One side of a robot's fork holds cable guides and plugs, and needs a lid that keeps out hosed water and takes knocks. Measure from the wrist's bending axis on the fork's machined face. The face is 109.5 mm high, ends in a half round in front and reaches 196.7 mm back; its opening leaves a land about 7 mm wide, and about 11 mm round the front.

Eight M3 threads, 8 mm deep, lie in that land: 186.4 mm behind the axis and 44.4 above and below it, 122 and 52 behind and 51.2 above and below, and 27.9 ahead and 42.9 above and below. A turning drum stands 13.2 mm out of the face, a tray 12.5 mm as far as 107 mm back and 43 mm below the axis, and the plugs' latches 2 mm as far as 139 mm back. A rubber gasket, 0.8 mm when pressed, goes between. We need 600 a year.

A closed, rounded shell that must stay flat on a narrow gasket is best cast. It is A356, sand cast with a 4.5 mm wall, then faced, drilled and painted. At 600 a year a pattern costs far less than a drawing tool.

The outline is 108.7 mm high, a shade smaller than the fork's face, so no edge stands proud. The lid is 19 mm high. Inside, that leaves 15.3 mm over the fork with the gasket, 2.1 more than the drum needs. Behind the plugs nothing stands out of the face, so the top slopes down there over about 50 mm.

The threads' centres are only about 3 mm from the lid's edge. The 9.5 mm counterbores for the screw heads therefore break out through its side. Each head sits on 5 mm of metal, with a solid boss inside round the screw, and an M3 × 12 reaches 6 mm into the fork.

The bosses have a radius of 7 mm. The lower one 52 mm behind the axis then passes the tray with 1.35 mm to spare, and about 2 mm of metal is left beside the counterbores. A radius of 8 mm would leave only 0.35 mm at the tray. Sand casting can be out by more than that, so some lids would jam there.

CAD program (build123d, mm):

```python
"""Cable cover. From the wrist's bending axis x runs forward and y up; z = 0 is the lid's sealing face, 0.8 mm off the fork's, and z rises away from the fork."""

import math
from collections import namedtuple
from build123d import *

DRAFT = 1.2  # degrees
SLOPE = math.tan(math.radians(DRAFT))
STOCK = 3  # on each cast face that is machined
PITCH = {3: 0.5, 4: 0.7, 5: 0.8, 6: 1.0, 8: 1.25, 10: 1.5, 12: 1.75}  # ISO metric coarse
CLEARANCE = {3: 3.4, 4: 4.5, 5: 5.5, 6: 6.6, 8: 9, 10: 11}
FORK_HALF = 56
FORK_REAR = -198
BELT_COVER_HEIGHT, CABLE_COVER_HEIGHT, FORK_SCREW_R = 29, 19, 51.2
SIDE = Plane.XZ  # its x forward, its y away from the fork, its normal toward the lid's -y
WAYS = {"+X": (1, 0, 0), "-X": (-1, 0, 0), "+Y": (0, 1, 0), "-Y": (0, -1, 0), "+Z": (0, 0, 1), "-Z": (0, 0, -1)}


def frame(origin, up, x="+X"):
    return Plane(origin, x_dir=WAYS[x], z_dir=WAYS[up])


def polar(r, degrees):
    return r * math.cos(math.radians(degrees)), r * math.sin(math.radians(degrees))


def on(plane, spots=((0, 0),), z=0):
    """Spots of a frame, at height z in it, as points of the piece."""
    return [plane.from_local_coords((x, y, z)) for x, y in spots]


def at(plane, z=0, spot=(0, 0)):
    return plane.from_local_coords((*spot, z))


FORK_SCREWS = [(x, side * y) for x, y in ((-186.4, 44.4), (-122, FORK_SCREW_R), (-52, FORK_SCREW_R), polar(FORK_SCREW_R, 57)) for side in (1, -1)]


def blends(points):
    """Each corner (x, y) or (x, y, radius) of a closed outline as the start, middle and end of its arc."""
    out = []
    for before, point, after in zip(points[-1:] + points[:-1], points, points[1:] + points[:1]):
        p, r = Vector(*point[:2]), point[2] if len(point) > 2 else 0
        u, v = (Vector(*before[:2]) - p).normalized(), (Vector(*after[:2]) - p).normalized()
        half = math.radians(u.get_angle(v)) / 2
        out.append((p + u * r / math.tan(half), p + (u + v).normalized() * (r / math.sin(half) - r), p + v * r / math.tan(half)) if r else (p, p, p))
    return out


def rim(points):
    arcs, edges = blends(list(points)), []
    for (start, middle, end), (following, _, _) in zip(arcs, arcs[1:] + arcs[:1]):
        if (end - start).length > 1e-6:
            edges.append(Edge.make_three_point_arc(start, middle, end))
        if (following - end).length > 1e-6:
            edges.append(Edge.make_line(end, following))
    return Wire(edges)


def region(points, plane=Plane.XY):
    face = Face(rim(points))
    return plane * (face if face.normal_at().Z > 0 else -face)


def rectangle(x0, x1, y0, y1, r=0):
    return [(x0, y0, r), (x1, y0, r), (x1, y1, r), (x0, y1, r)]


def centred(width, height, r=0, x=0, y=0):
    return rectangle(x - width / 2, x + width / 2, y - height / 2, y + height / 2, r)


def both_sides(half):
    """An outline from its half above the x axis."""
    return [*half, *((x, -y, *r) for x, y, *r in half[::-1])]


def prism(points, plane, start, end):
    return Solid.extrude(region(points, plane.offset(start)), plane.z_dir * (end - start))


def inset(points, by):
    """The same outline, so much further in."""
    turn = math.copysign(1, sum(a[0] * b[1] - b[0] * a[1] for a, b in zip(points, points[1:] + points[:1])))
    out = []
    for before, point, after in zip(points[-1:] + points[:-1], points, points[1:] + points[:1]):
        p, r = Vector(*point[:2]), point[2] if len(point) > 2 else 0
        u, v = (p - Vector(*before[:2])).normalized(), (Vector(*after[:2]) - p).normalized()
        moved = p + Vector(-u.Y - v.Y, u.X + v.X) * turn * by / (1 + u.dot(v))
        out.append((moved.X, moved.Y, r and r - by * math.copysign(1, turn * u.cross(v).Z)))
    return out


def drawn(points, near, far=0, edge=0, plane=SIDE):
    """A shape as it leaves the sand: the outline lies in the parting, and tapers to both sides of it."""
    halves = []
    for depth, way in ((near, 1), (far, -1)):
        if depth:
            half = Solid.make_loft([plane * rim(points), plane.offset(way * depth) * rim(inset(points, depth * SLOPE))], ruled=True)
            end = half.faces().sort_by(Axis(plane.origin, plane.z_dir * way))[-1]
            halves.append(half.fillet(edge, end.edges()) if edge else half)
    return halves[0].fuse(*halves[1:]) if halves[1:] else halves[0]


def turned(profile, plane=Plane.XY):
    """A solid of revolution about the plane's z from corners (radius, z) or (radius, z, blend)."""
    return plane * Solid.revolve(region(profile, Plane.XZ), 360, Axis.Z)


def boss(x, y, r, near, far=0, edge=0, plane=SIDE):
    """A round shape with draft, along the pull."""
    back = [(0, -far), (r - far * SLOPE, -far, edge)] if far else [(0, 0)]
    front = [(r - near * SLOPE, near, edge), (0, near)] if near else [(0, 0)]
    return turned([*back, (r, 0), *front], plane.shift_origin(at(plane, 0, (x, y))))


Setup = namedtuple("Setup", "name up x zero cuts")
Flat = namedtuple("Flat", "what at size height")  # size: a diameter, or the two sides along the set-up's x and y
Bore = namedtuple("Bore", "what at d height cored lead", defaults=(0, 0))  # with a lead-in chamfer it is an H7 seat
Pocket = namedtuple("Pocket", "what at size r height")
Track = namedtuple("Track", "what at d width height")  # a ring of that middle diameter
Sink = namedtuple("Sink", "what points d height")
Drill = namedtuple("Drill", "what points d depth reamed", defaults=(False,))
Ream = namedtuple("Ream", "what points d depth")  # blind
Tap = namedtuple("Tap", "what points d depth through pitch runout", defaults=(False, 0, 2.5))  # runout: pitches of drilled hole under a blind thread
Casting = namedtuple("Casting", "body rooms mouths", defaults=((), ()))  # mouths open the rooms, and are their core prints


def pitch_of(tap):
    return tap.pitch or PITCH[tap.d]


def pilot_of(tap):
    """Diameter and depth of the hole under a thread."""
    return round(tap.d - pitch_of(tap) + 0.001, 1), tap.depth + (0 if tap.through else tap.runout * pitch_of(tap))


def drilled_for(ream):
    """Diameter and depth of the hole under a reamer."""
    return round(ream.d - 0.2, 1), ream.depth + 1


def chips(cut):
    """What one feature takes away, standing on the origin."""
    if isinstance(cut, Tap):
        pilot, depth = pilot_of(cut)
        point = depth + pilot / 2 * math.tan(math.radians(20))
        runout = [(0, -cut.depth)] if cut.through else [(pilot / 2, -cut.depth), (pilot / 2, -depth), (0, -point)]
        return turned([(0, 0), (cut.d / 2, 0), (cut.d / 2, -cut.depth), *runout])
    if isinstance(cut, Ream):
        pilot, depth = drilled_for(cut)
        return turned([(0, 0), (cut.d / 2, 0), (cut.d / 2, -cut.depth), (pilot / 2, -cut.depth), (pilot / 2, -depth), (0, -depth - pilot / 2 * math.tan(math.radians(20)))])
    if isinstance(cut, Drill):
        return turned(rectangle(0, cut.d / 2, -cut.depth, 0))
    if isinstance(cut, Bore) and cut.lead:
        r = cut.d / 2
        return turned([(0, 0), (r, 0), (r, cut.height - cut.lead), (r + cut.lead, cut.height), (0, cut.height)])
    if isinstance(cut, Track):
        return turned(rectangle((cut.d - cut.width) / 2, (cut.d + cut.width) / 2, 0, cut.height))
    if isinstance(cut, Pocket):
        return prism(centred(*cut.size, cut.r), Plane.XY, 0, cut.height)
    if isinstance(cut, Flat) and isinstance(cut.size, tuple):
        return prism(centred(*cut.size), Plane.XY, 0, cut.height)
    return turned(rectangle(0, (cut.size if isinstance(cut, Flat) else cut.d) / 2, 0, cut.height))


def machine(setups):
    """Cuts the features of these set-ups from the part that is being built."""
    for setup in setups:
        places = [(cut, point) for cut in setup.cuts for point in (cut.points if hasattr(cut, "points") else [cut.at])]
        add([frame(point, setup.up, setup.x) * chips(cut) for cut, point in places], mode=Mode.SUBTRACT, clean=False)


def pour(casting):
    """Starts the part that is being built from its raw casting."""
    add(casting.body, clean=False)
    for hollow in (*casting.rooms, *casting.mouths):
        add(hollow, mode=Mode.SUBTRACT, clean=False)


Cover = namedtuple("Cover", "outline height edge screws screw seat sink ramp side", defaults=(0, ()))
COVER_WALL = 4.5
FORK_OUTLINE = both_sides([(FORK_REAR, FORK_HALF, 28), (FORK_HALF, FORK_HALF, FORK_HALF)])
BELT_LID = Cover(inset(FORK_OUTLINE, 1.6), BELT_COVER_HEIGHT, 16, FORK_SCREWS, 3, 8, 9.525)
CABLE_LID = BELT_LID._replace(height=CABLE_COVER_HEIGHT, edge=11, seat=5, ramp=50)


def cover_casting(cover):
    under = Plane.XY.offset(-STOCK)

    def shell(wall):
        if cover.side:
            half = cover.outline[1][0] - wall
            dome = drawn(rectangle(-half, half, -100, 100), 60, plane=under).intersect(prism(inset(cover.side, wall), Plane.YZ, -80, 80)).solid()
            return dome.fillet(cover.edge - wall, [edge for edge in dome.edges() if abs(edge.center().X) > half / 2 and edge.center().Z > 1 - STOCK])
        whole = drawn(inset(cover.outline, wall), cover.height + STOCK - wall, edge=cover.edge - wall, plane=under)
        if not cover.ramp:
            return whole
        rear, low, high = FORK_REAR - 5, cover.seat + 1 - wall, cover.height + 2 - wall
        return whole - prism([(rear, low), (rear + 1.3 * cover.ramp, high), (rear, high)], SIDE, -80, 80)

    with BuildPart() as room:
        add(shell(COVER_WALL))
        for x, y in cover.screws:  # bosses slim enough to clear the tray as cast
            add(boss(x, y, cover.screw + 4, 0, cover.height + STOCK + 1, plane=Plane.XY.offset(cover.height)), mode=Mode.SUBTRACT)
    return Casting(shell(0), [room.part], [drawn(inset(cover.outline, 16), 0, 20, plane=under)])


def cover_setups(cover):
    xs, ys = ([point[k] for point in inset(cover.outline, -14)] for k in (0, 1))
    return [Setup("seat", "-Z", "+X", (0, 0, 0), [
                Flat("sealing face", ((min(xs) + max(xs)) / 2, 0, 0), (max(xs) - min(xs), max(ys) - min(ys)), STOCK),
                Drill("screw holes", on(Plane.XY, cover.screws), CLEARANCE[cover.screw], cover.seat + 1)]),
            Setup("crown", "+Z", "+X", (0, 0, 0), [
                Sink("screw heads", on(Plane.XY, cover.screws, cover.seat), cover.sink, cover.height - cover.seat)] if cover.sink else [
                Pocket("notch for a screw's head", (x + math.copysign(5, x), y, cover.seat), (20, 10), 5, cover.height - cover.seat) for x, y in cover.screws])]


cover = CABLE_LID

with BuildPart() as lid:
    pour(cover_casting(cover))
    machine(cover_setups(cover))

result = lid.part
```
